Dew has to leave the cable channel of an outdoor instrument, and air has to pass as it warms and cools, without insects or grit getting in. This small fitting does that from below. It goes into an M5 thread, 6.5 deep, in the flat underside of a rotating aluminium fork, and holds a sintered bronze disc 6.08 across and 2 thick. A fixed drum passes 8.4 under that face, and the edge of a collar lies 10 from the thread's axis. It carries no load but its own tightening, in rain and frost, and 40 are needed a year.

The drum leaves 8.4 mm of height, so the head is 6 high and clears it by more than 2. At 9.5 across it also stays 5 off the collar. I turn it from brass C360, which cuts freely and doesn't rust in the wet. Wet brass does corrode the aluminium that it touches, so the pin goes in with sealant on its thread and under its head.

A 2 mm bore runs right through. At the lower end it opens into a 6 mm pocket, 2 deep, where the sintered disc is pressed in flush, so no water stands under it. The M5 shank is 5 long, short enough not to bottom in its hole. A run-out groove 1.5 wide lets the head seat flat, and its wall is still 0.9 round the bore. A 1.2 chamfer breaks the head's lower edge.

On a plain round head no spanner could tighten the pin or take it out when the disc clogs. So I mill two flats, 8 across, over the head's full height; they leave a wall of 1 beside the pocket. To take the pin out, the fork must first be lifted off: the shank is 5 long, and only 2.4 is free between head and drum.

The model, in build123d:

```python
"""Breather pin."""

from build123d import *

LEAD = 0.5  # lead-in chamfer
VENT_D = 9.5
VENT_FLATS = 8  # across the head's two flats, for a spanner
VENT_H = 6
VENT_M = 5
VENT_L = 5
VENT_BORE = 2
SINTER_D = 6
SINTER_T = 2
THREAD_RELIEF_W = 1.5
THREAD_RELIEF_DEEP = 0.6


def half_section(*corners):
    """The sketch of a turned piece from corners (diameter, z); a third number chamfers that corner."""
    points = []
    for before, (d, z, *edge), after in zip(corners[-1:] + corners[:-1], corners, corners[1:] + corners[:1]):
        here = Vector(d / 2, z)
        points += [here + (Vector(other[0] / 2, other[1]) - here).normalized() * edge[0] for other in (before, after)] if edge else [here]
    with BuildSketch(Plane.XZ) as section:
        with BuildLine():
            Polyline(*points, close=True)
        make_face()
    return section.sketch


def relief(diameter, z, way=1, width=THREAD_RELIEF_W, deep=THREAD_RELIEF_DEEP):
    """Corners of the run-out groove of a male thread that starts at z, on a shoulder."""
    return [(diameter - 2 * deep, z), (diameter - 2 * deep, z + way * width), (diameter, z + way * width)]


with BuildPart() as pin:
    revolve(half_section((VENT_BORE, SINTER_T - VENT_H), (SINTER_D, SINTER_T - VENT_H), (SINTER_D, -VENT_H), (VENT_D, -VENT_H, 1.2), (VENT_D, 0),
                         *relief(VENT_M, 0), (VENT_M, VENT_L, LEAD), (VENT_BORE, VENT_L)))
    with Locations((-VENT_FLATS, 0, -VENT_H / 2), (VENT_FLATS, 0, -VENT_H / 2)):  # what is milled off beside each flat
        Box(VENT_FLATS, VENT_D, VENT_H, mode=Mode.SUBTRACT)

result = pin.part
```
